This housing carries a pump crank so that the motor behind gives torque only. Datum: the crank's axis, z outwards from the machine's front wall.

It stands on a 3 mm bracket (face at z 3) with 4.5 holes 45 square, reached from behind. A 50 mm bore in the plate behind, from z −1.5 to −7, centres it.

The crank has a 6806 bearing (30 × 42 × 7) from z 14.5 to 21.5 and a 6805 (25 × 37 × 7) from −4 to 3. They take 310 and 260 N, turning with the crank, and the front one 143 N of thrust towards the motor. The crank widens to 54 mm from z 26.5. Its set screw at z 11 must be reached by key from the left.

Above z 22 a tilting bracket leaves 81 mm across; below, 88. Wiped wet. 400 a year.

The load turns with the crank, so it works round the outer rings and would make loose ones creep. Both seats are therefore an N7 press fit. They are bored in one chucking to stay in line over the 18.5 mm between bearings.

It is turned from 6061. A 49.96 spigot reaches z −5 and finds the plate's bore. The body is 80 mm across, wide enough for M4 threads 10.5 deep outside the bearing seats. Above z 19 it narrows to 74, which gives the tilting bracket more than 3 mm at each side.

The front bearing sits against a 39 mm shoulder that takes the thrust. A snap ring groove in front holds it the other way.

At the front a 56 mm well surrounds the crank's wide part for 5.5 mm, with 1 mm of gap, so wiping water has no straight way to the bearing from the front. A 4.5 mm hole from the left leads to the set screw. Left open, it would let wiping water in between the two bearings, to stand there up to the hole's edge. Its mouth is therefore tapped M6, 8 mm deep, and an M6 × 6 set screw with thread sealant shuts it, flush, once the crank's screw is tight.

The model, in CadQuery:

```python
"""Bearing flange. Carries the crank in two bearings 18.5 apart, whose seats are bored in one chucking. At 4 bar they take 310 and 260 N and the front one the thrust; the motor gives torque only."""

import cadquery as cq

PITCH = {3: 0.5, 4: 0.7, 5: 0.8, 6: 1}
CLEAR = {3: 3.4, 4: 4.5, 5: 5.5, 6: 6.6}
LEAD_IN = 0.5
SEAT = 0.012

BRACKET_T = 3
BEARING_OD = 42
BEARING_W = 7
BEARING_Z = 14.5
BEARING_SHOULDER = 39
REAR_BEARING_OD = 37
REAR_BEARING_Z = -4
CIRCLIP_GROOVE_D = 43.2
CIRCLIP_GROOVE_W = 1.6
RING_D, RING_TOP, NOSE_D, NOSE_TOP = 80, 19, 74, 32
RING_SPIGOT = 50
RING_SPIGOT_Z = -5
RING_HOLES = 45
WELL_BORE = 56
WELL_FLOOR = 26
CRANK_SCREW_Z = 11


def tapped(places, m, depth):
    """Threaded holes; a blind one is drilled two pitches deeper than its thread."""
    thread = places.circle(m / 2).extrude(depth)
    drilled = places.circle((m - PITCH[m]) / 2).extrude(depth + 2 * PITCH[m])
    return thread.union(drilled)


def section(*points):
    """Half section of a turned piece: (diameter, z), with a chamfer's size as a third figure."""
    outline = [(p[0] / 2, p[1]) for p in points]
    half = cq.Sketch().polygon(outline + outline[:1])
    for d, z, size in (p for p in points if len(p) == 3):
        half = half.reset().vertices(cq.selectors.NearestToPointSelector((d / 2, z, 0))).chamfer(size)
    return half.reset()


BEARING_TOP, REAR_BEARING_TOP = BEARING_Z + BEARING_W, REAR_BEARING_Z + BEARING_W

spigot, front, rear, step = RING_SPIGOT - 0.04, BEARING_OD - SEAT, REAR_BEARING_OD - SEAT, REAR_BEARING_TOP + 1
profile = section((rear, RING_SPIGOT_Z, LEAD_IN), (spigot, RING_SPIGOT_Z, LEAD_IN), (spigot, BRACKET_T), (RING_D, BRACKET_T, LEAD_IN), (RING_D, RING_TOP, 1), (NOSE_D, RING_TOP), (NOSE_D, NOSE_TOP, 1),
                  (WELL_BORE, NOSE_TOP, LEAD_IN), (WELL_BORE, WELL_FLOOR), (front, WELL_FLOOR, LEAD_IN), (front, BEARING_Z), (BEARING_SHOULDER, BEARING_Z), (BEARING_SHOULDER, step), (rear, step))
circlip_groove = cq.Workplane("XY", origin=(0, 0, BEARING_TOP)).circle(CIRCLIP_GROOVE_D / 2).extrude(CIRCLIP_GROOVE_W)
ring_holes = cq.Workplane("XY", origin=(0, 0, BRACKET_T)).rarray(RING_HOLES, RING_HOLES, 2, 2)
crank_screw = cq.Workplane("YZ", origin=(-RING_D / 2, 0, CRANK_SCREW_Z))

flange = (
    cq.Workplane("XZ")
    .placeSketch(profile)
    .revolve(360, (0, 0, 0), (0, 1, 0))
    .cut(circlip_groove)
    .cut(tapped(ring_holes, 4, 10.5))
    .cut(crank_screw.circle(CLEAR[4] / 2).extrude(RING_D / 2))  # the way to the crank's set screw
    .cut(tapped(crank_screw, 6, 8))  # an M6 x 6 set screw with thread sealant shuts it against water
)

result = flange
```
